This part turns a piston's stroke into the motion of two opposed gripper jaws: 15 mm up moves each jaw 6 mm inward, and down moves them out again. Zero is the inner face of the plate below it, on the piston's axis, with the piston down.

Each jaw has an undercut slot, 5 x 12.6 mm with 0.8 mm corner radii, behind a 4 mm lip with a 5.6 mm throat. The slot's inner face lies 9.8 mm from the axis at zero and leans outward 0.4 mm per mm of height. The jaws reach up to 20.4 mm.

The ceiling is at 23.5 mm, in a pocket that starts at 20.5 mm and is 42 mm long in the jaws' direction and 17 mm wide, with 6.5 mm corner radii. From there to 36 mm a bush with a 16 mm bore surrounds the piston's rod, which belongs to your part. A rubber seal in the bush, at 31.8 mm, runs on the rod, which enters it from below. The piston seats on its top 3.5 mm, ending at 39.5 mm, and is held by an M8 screw that reaches 12.25 mm into the rod.

Each slot is pulled inward with 1,475 N and pushed outward with 1,650 N, square to its faces, greased, for millions of strokes. Quantity: 1,000 a year.

Ceiling and stroke leave 23.5 - 15 = 8.5 mm for the head. It is 7.5 mm high, with 0.5 mm free at each end of travel.

Head and rod are one piece, so no joint between them can work loose. The rod is turned and the head milled from the same bar of 16MnCr5. Case hardening gives hard sliding faces over a tough core; then rod and wings are ground.

The head is a roof, narrow at the bottom, with a T-shaped wing on each slope. The outer faces push the jaws apart and the inner faces pull on the lips. Wings 11 mm wide stay clear of the slots' corner radii and have 0.08 mm of play in thickness. The web is 4.5 mm thick in the 5.6 mm throat. Closed, with 4.9 mm still engaged, it carries 1,370 / (4.5 x 4.9) = 62 MPa; its roots have 0.5 mm fillets.

The rod is 15.96 mm, 0.04 mm under the bush. Chamfers on the wings' upper ends lead them into the slots.

The model, in FreeCAD:

```python
"""Wedge hook.

z = 0 is the head's underside, 0.5 mm above the brief's zero. POCKET_Z, BUSH_TOP, ROD_END_Z and WEDGE_Z
count from the plate's outer face, 2 mm below the brief's zero.
"""

import math
import FreeCAD as App
import Part
from FreeCAD import Vector

M8 = (8, 1.25, 6.8)
DRILL_POINT = 140
EDGE = 0.3  # chamfer at a hole's mouth, unless another is given
LEAD_IN, LEAD_ANGLE = 0.7, 30  # where a seal passes
LEAD_WIDTH = LEAD_IN * math.tan(math.radians(LEAD_ANGLE))
JAW_STROKE = 6
PISTON_STROKE = 15
SLOPE = JAW_STROKE / PISTON_STROKE
RAMP_ANGLE = math.degrees(math.atan(SLOPE))
LENGTH = 125
POCKET_Z = 25.5
ROD_D = 16
BUSH_L = 12.5
BUSH_TOP = POCKET_Z + BUSH_L
PISTON_SEAT = 3.5
ROD_END_Z = BUSH_TOP + PISTON_SEAT
JAW_L = 62
JAW_X = LENGTH / 2 + JAW_STROKE - JAW_L
HOOK_X, LIP_T, WING_T, WING_PLAY, GABLE_GAP = 2.5, 4, 5, 0.08, 0.5
WING_SLOT_W = 12.6
HOOK_R = 0.8
WEB_R = 0.5
WEDGE_L, WEDGE_H, WEB_W, WEDGE_Z = 35.5, 7.5, 4.5, 2.5  # 0.5 over the plate when open
WEDGE_W = WING_SLOT_W - 2 * HOOK_R
WING_LEAD = 1
ROD_PLAY, ROD_TAP, ROD_DRILL, ROD_MOUTH = 0.04, 14.5, 18, 1
RELIEF_D, RELIEF_W = 15, 1  # run-out for the grinding wheel
ROD_TOP = ROD_END_Z - WEDGE_Z
WEDGE_HOOK_X = JAW_X + HOOK_X + SLOPE * WEDGE_Z


def point_length(d):
    return d / 2 / math.tan(math.radians(DRILL_POINT / 2))


def ramp(hook_x, offset, z):
    """(x, z) on the slope that lies offset outward of the hook face, which starts at hook_x."""
    return hook_x + offset / math.cos(math.radians(RAMP_ANGLE)) + SLOPE * z, z


def ramp_band(hook_x, inner, outer, top):
    """The strip between two slopes, from z = 0 to top."""
    return [ramp(hook_x, inner, 0), ramp(hook_x, outer, 0), ramp(hook_x, outer, top), ramp(hook_x, inner, top)]


def profile(points, y=0):
    """A face through (x, z) points, at the given y."""
    return Part.Face(Part.makePolygon([Vector(x, y, z) for x, z in points + points[:1]]))


def turned(points):
    """The solid of revolution about the z axis of an outline of (x, z) points."""
    return profile(points).revolve(Vector(0, 0, 0), Vector(0, 0, 1), 360)


def stepped_hole(*steps, mouth=EDGE, pointed=True):
    """A hole of (diameter, depth) steps, with a 90 degree chamfer at its mouth and a drill's point or a flat floor."""
    radius = steps[0][0] / 2
    outline, top = [(0, 0)] + ([(radius + mouth, 0)] if mouth else []), mouth
    for d, depth in steps:
        outline += [(d / 2, -top), (d / 2, -depth)]
        top = depth
    outline.append((0, -top - (point_length(steps[-1][0]) if pointed else 0)))
    return turned(outline)


# Roof-shaped head: its slopes push the jaws open, and its cropped tips lead them in
slope = [ramp(WEDGE_HOOK_X, WING_T - WING_PLAY / 2, z) for z in (0, WEDGE_H)]
roof = profile(slope + [(-x, z) for x, z in reversed(slope)], -WEDGE_W / 2).extrude(Vector(0, WEDGE_W, 0))
wedge = roof.common(Part.makeBox(WEDGE_L, WEDGE_W, WEDGE_H, Vector(-WEDGE_L / 2, -WEDGE_W / 2, 0)))

# Four grooves, flared where the jaws' lips enter, leave the wings, which pull the jaws shut
x, z = ramp(WEDGE_HOOK_X, WING_PLAY / 2, WEDGE_H - WING_LEAD)
groove = ramp_band(WEDGE_HOOK_X, -LIP_T - GABLE_GAP, WING_PLAY / 2, WEDGE_H)
outline = groove[:2] + [(x, z), (x + WING_LEAD, WEDGE_H), groove[-1]]
grooves = []
for y in (-WEDGE_W / 2, WEB_W / 2):
    cutter = profile(outline, y).extrude(Vector(0, (WEDGE_W - WEB_W) / 2, 0))
    grooves += [cutter, cutter.mirror(Vector(0, 0, 0), Vector(1, 0, 0))]
wedge = wedge.cut(grooves).removeSplitter()
roots = [e for e in wedge.Edges
         if abs(abs(e.CenterOfMass.y) - WEB_W / 2) < 1e-4 and e.BoundBox.ZLength > WING_LEAD / 2]
wedge = wedge.makeFillet(WEB_R, roots)

# Piston rod
radius = (ROD_D - ROD_PLAY) / 2
rod = turned([(0, WEDGE_H), (RELIEF_D / 2, WEDGE_H), (RELIEF_D / 2, WEDGE_H + RELIEF_W), (radius, WEDGE_H + RELIEF_W),
              (radius, ROD_TOP - LEAD_IN), (radius - LEAD_WIDTH, ROD_TOP), (0, ROD_TOP)])
hole = stepped_hole((M8[0], ROD_TAP), (M8[2], ROD_DRILL), mouth=ROD_MOUTH)
rod = rod.cut(hole.translated(Vector(0, 0, ROD_TOP)))

result = wedge.fuse(rod).removeSplitter()
Part.show(result)
```
